The visible top of a keyboard drawer, on which the user's hands rest.

Datum: x 0 at the centre; y back from the drawer's front; z up from the unit's underside.
- Stands on a floor at z 6; its top is at z 20. Floor flanges rise outside x ±208.4 and behind y 1.4.
- Fixings: M3 from below at x -180, 20, 180, y 30; M3 threads in a floor flange, face y 357, at x -76, 18, 112, z 12.
- Keys: x -189 to 93, y 102 to 208; and x 103 to 179, y 102 to 197.
- The key frame, screwed to the floor, carries the deck on a rim round both key blocks: 1.5 wide, top at z 19, outer size x -193 to 183, y 98 to 212.
- Touchpad: 76 x 70, centred on (-58, 53).
- Eight buttons, 17 x 14, front corners 6.5 radius, rear 1: y 282, from x -76 at 19.8 pitch. Lamps, 3.2: same x, y 299 and 307; also x 145, 160, 175, y 262.
- Hinges rise outside x ±155, behind y 322; their feet, below z 14, reach in to x ±136.
- A 4 mm lead with a 7 mm grommet leaves at x -100, y 358, z 11.
- Load 150 N, y 17 to 95. 3,000 a year.

Flat steel with many openings suits a turret punch: 1 mm DC01, bent on four sides and powder-coated.

The side skirts are 14 deep and stand on the floor, so at the sides the hands' load goes straight down. Between them the sheet is too thin to carry it alone, and rests behind the hands on the key frame's rim, at y 98. Three clinched standoffs near the front edge, at y 30, support the front and take screws from below, which keeps the top free of heads. The front skirt hangs 0.5 lower and hides the joint. At the rear, three countersunk M3 screws go in from behind.

Openings are 0.3 larger than the keys, touchpad and buttons all round. A strip 9.4 wide remains between the two key blocks. Lamp holes are 3.2, for pressed-in light pipes.

Behind y 322 the deck narrows to x ±155 to clear the hinges, and the rear skirt ends at x ±133, clear of their feet. The lead's slot is open at the skirt's lower edge, so the lead with its grommet goes in before the deck is lowered, and the floor closes it.

The model, in FreeCAD:

```python
"""Deck."""

import FreeCAD as App
import Part
from FreeCAD import Vector
import math

X, Y, Z = Vector(1, 0, 0), Vector(0, 1, 0), Vector(0, 0, 1)
SIDES = (1, -1)  # right, left
BEND_R = 1
SUNK = {3: (3.4, 4.8), 4: (4.3, 6.4)}  # hole and head of the undercut countersunk screws
STANDOFF_D = 4.2
PAN_T = 1.2
PAN_Z = 4.8
FLOOR_Z = PAN_Z + PAN_T
DECK_T, DECK_X, DECK_Z, DECK_L, NOTCH_X, NOTCH_Y = 1, 204.7, 20, 358, 155, 322
DECK_POSTS = [(x, 30) for x in (-180, 20, 180)]
REAR_X, DECK_SCREWS = 133, [(x, DECK_L, 12) for x in (-76, 18, 112)]
TOUCH_AT = (-58, 53)
TOUCH = (76, 70)
U = 19
KEYS_Y = 102
MAIN_X = -189
MAIN_W = 282
NUMBERS_X = 103
CAPS = {"K": ("Key", U, U), "D": ("Dark key", U, U), "N": ("Narrow key", 16.5, U), "F": ("Function key", 16.5, 11), "B": ("Back key", 23.5, U),
        "T": ("Tab key", 26, U), "L": ("Lock key", 33, U), "S": ("Shift key", 2 * U, U), "Z": ("Zero key", 2 * U, U), "P": ("Space bar", 73, U)}
MAIN_D = 5 * U + CAPS["F"][2]
PORT_BUTTONS = [(-76 + 19.8 * k, 282) for k in range(8)]
PORT_BUTTON, LAMP_D = (17, 14), 3.2
PORT_LAMPS = {colour: [(x, y) for x, _ in PORT_BUTTONS] for colour, y in (("green", 299), ("red", 307))}
LOCK_LAMPS = [(145 + 15 * k, 262) for k in range(3)]
LAMPS = PORT_LAMPS["green"] + PORT_LAMPS["red"] + LOCK_LAMPS
ARM_TIP = Vector(-100, 402.5, FLOOR_Z)
GROMMET_D, GROMMET_R = 7, 5
DECK_GROMMET = (ARM_TIP.x, DECK_L, FLOOR_Z + GROMMET_R)


def flange(middle, inward, length, height, t, r=BEND_R):
    """A bend and its leg, hanging down; middle is the midpoint of the outer corner line."""
    o = r + t
    outer, inner = o - o * math.sqrt(0.5), o - r * math.sqrt(0.5)
    along = inward.cross(Z)
    start = Vector(*middle) - along * (length / 2)

    def at(across, down):
        return start + inward * across - Z * down

    edges = [
        Part.Arc(at(o, 0), at(outer, outer), at(0, o)).toShape(),
        Part.LineSegment(at(0, o), at(0, height)).toShape(),
        Part.LineSegment(at(0, height), at(t, height)).toShape(),
        Part.LineSegment(at(t, height), at(t, o)).toShape(),
        Part.Arc(at(t, o), at(inner, inner), at(o, t)).toShape(),
        Part.LineSegment(at(o, t), at(o, 0)).toShape(),
    ]
    return Part.Face(Part.Wire(edges)).extrude(along * length)


def opening(x, y, w, d):
    """A block through the deck, centred on x, y."""
    return Part.makeBox(w, d, DECK_T, Vector(x - w / 2, y - d / 2, DECK_Z - DECK_T))


def drill(x, y, diameter):
    """A round hole through the deck."""
    return Part.makeCylinder(diameter / 2, DECK_T, Vector(x, y, DECK_Z - DECK_T))


def shield(x, y, grow=0):
    """The outline of a port button."""
    block = opening(x, y, PORT_BUTTON[0] + 2 * grow, PORT_BUTTON[1] + 2 * grow)
    for side, radius in ((-1, 6.5 + grow), (1, 1 + grow)):
        corners = [
            edge for edge in block.Edges
            if edge.BoundBox.ZLength > DECK_T / 2 and (edge.CenterOfMass.y - y) * side > PORT_BUTTON[1] / 4
        ]
        block = block.makeFillet(radius, corners)
    return block


e, gap = BEND_R + DECK_T, 0.3
outline = [
    (e - DECK_X, e), (DECK_X - e, e), (DECK_X - e, NOTCH_Y), (NOTCH_X, NOTCH_Y),
    (NOTCH_X, DECK_L - e), (-NOTCH_X, DECK_L - e), (-NOTCH_X, NOTCH_Y), (e - DECK_X, NOTCH_Y),
]
deck = Part.Face(Part.makePolygon([Vector(x, y, DECK_Z) for x, y in outline + outline[:1]])).extrude(Z * -DECK_T)

openings = []
for x, w, d in ((MAIN_X, MAIN_W, MAIN_D), (NUMBERS_X, 4 * U, 5 * U)):
    openings.append(opening(x + w / 2, KEYS_Y + d / 2, w + 2 * gap, d + 2 * gap))
openings.append(opening(*TOUCH_AT, TOUCH[0] + 2 * gap, TOUCH[1] + 2 * gap))
openings += [shield(x, y, gap) for x, y in PORT_BUTTONS]
openings += [drill(x, y, LAMP_D) for x, y in LAMPS]
openings += [drill(x, y, STANDOFF_D) for x, y in DECK_POSTS]
deck = deck.cut(openings)

drop = DECK_Z - FLOOR_Z
flanges = [
    flange((0, 0, DECK_Z), Y, 2 * (DECK_X - e), drop + 0.5, DECK_T),
    # the front leg runs on beyond its bend to close the corners
    Part.makeBox(2 * DECK_X, DECK_T, drop + 0.5 - e, Vector(-DECK_X, 0, FLOOR_Z - 0.5)),
    flange((0, DECK_L, DECK_Z), Y * -1, 2 * REAR_X, drop, DECK_T),
]
for s in SIDES:
    flanges.append(flange((s * DECK_X, (e + NOTCH_Y) / 2, DECK_Z), X * -s, NOTCH_Y - e, drop, DECK_T))
deck = deck.multiFuse(flanges).removeSplitter()

# grommet slot, open to the edge of the rear flange, and countersunk screw holes
grommet, r = Vector(*DECK_GROMMET), GROMMET_D / 2
left, right = grommet - X * r, grommet + X * r
below = Z * -GROMMET_D
slot = Part.Wire([
    Part.Arc(left, grommet + Z * r, right).toShape(),
    Part.LineSegment(right, right + below).toShape(),
    Part.LineSegment(right + below, left + below).toShape(),
    Part.LineSegment(left + below, left).toShape(),
])
deck = deck.cut(Part.Face(slot).extrude(Y * -DECK_T))

hole, head = SUNK[3]
for screw in DECK_SCREWS:
    deck = deck.cut(Part.makeCylinder(hole / 2, DECK_T, Vector(*screw), Y * -1))
    deck = deck.cut(Part.makeCone(head / 2, hole / 2, (head - hole) / 2, Vector(*screw), Y * -1))

result = deck.removeSplitter()
Part.show(result)
```
